- Holds molten gallium, indium or aluminium in a vacuum furnace and lets the vapour out at the top. At least 50 cm³; filled to half, so about 2 N of indium.
- Datum: the furnace's flat seat, z = 0, downward positive. The seat has a 32.4 mm hole. Tabs round it stand on a 39.9 mm circle, and a wire across them holds the crucible down.
- Insulating rings of 28.4 mm bore surround it below the seat. One, at z = 95.7 to 96.7, has a 27 mm bore and steadies it sideways.
- A temperature sensor stands on the axis with its tip at z = 116.6. It must not be touched, but should be within 1 mm when cold.
- 700 to 1400 °C, outgassing at 1500 °C, vacuum of 1e-10 mbar.
- It must lift out freely. 200 a year.

Pyrolytic boron nitride stands these melts and 1500 °C. Above about 1400 °C it slowly gives off nitrogen, so the outgassing is kept short and done with the crucible empty. It is deposited from vapour on a graphite mandrel, which asks for an even wall, round corners and a taper to release it.

Aluminium needs care. It wets the wall and can creep over a hot lip into the furnace, so the mouth must be kept cooler than the melt. As it freezes it grips the wall, shrinks more than the nitride and can crack it. Keep it molten between runs, and after a freeze check the crucible for cracks before it is heated again.

The wall is 0.9 mm. The bore tapers from 26 mm at the mouth to 24.5 mm at the foot, which gives about 58 cm³. Outside, the body is at most 27.8 mm, so it passes the 28.4 mm rings. At the steadying ring it is 26.6 mm, with 0.2 mm to spare all round.

A flat lip, 39.4 mm across, rests on the seat inside the tabs. The curve under it ends at 32 mm, short of the seat's hole, so the lip lies flat. From there the body hangs 116.1 mm and ends 0.5 mm above the sensor. Inside, the foot has a 5 mm radius and the mouth 3 mm.

CAD program (OpenSCAD, mm):

```openscad
// Crucible, mouth up. Here z = 0 is the underside of the foot and z points up; the furnace's seat is at z = 116.1.

$fn = 96;

lip_d = 39.4;
lip_r = 3;
crucible_bore = 26;
crucible_wall = 0.9;
crucible_l = 117;
crucible_foot_bore = 24.5;
crucible_foot_r = 5;

top = crucible_bore / 2;
foot = crucible_foot_bore / 2;
wall = crucible_wall;

// Section corners: [point, fillet radius]
corners = [
    [[0, 0], 0],
    [[foot + wall, 0], crucible_foot_r + wall],
    [[top + wall, crucible_l - wall], lip_r - wall],
    [[lip_d / 2, crucible_l - wall], 0],
    [[lip_d / 2, crucible_l], 0],
    [[top, crucible_l], lip_r],
    [[foot, wall], crucible_foot_r],
    [[0, wall], 0]
];

function unit(v) = v / norm(v);

// Points of the arc of radius r that rounds corner c between its neighbours p and n
function fillet(p, c, n, r, steps = $fn / 4) =
    let (
        u = unit(p - c),
        v = unit(n - c),
        half = acos(u * v) / 2,
        centre = c + unit(u + v) * r / sin(half),
        from = c + u * r / tan(half) - centre,
        to = c + v * r / tan(half) - centre,
        start = atan2(from[1], from[0]),
        sweep = (atan2(to[1], to[0]) - start + 540) % 360 - 180
    )
    [for (i = [0 : steps])
        let (a = start + sweep * i / steps)
        centre + r * [cos(a), sin(a)]];

module section() {
    count = len(corners);
    polygon([
        for (i = [0 : count - 1])
            let (
                c = corners[i][0],
                r = corners[i][1],
                p = corners[(i + count - 1) % count][0],
                n = corners[(i + 1) % count][0]
            )
            each (r > 0 ? fillet(p, c, n, r) : [c])
    ]);
}

rotate_extrude()
    section();
```
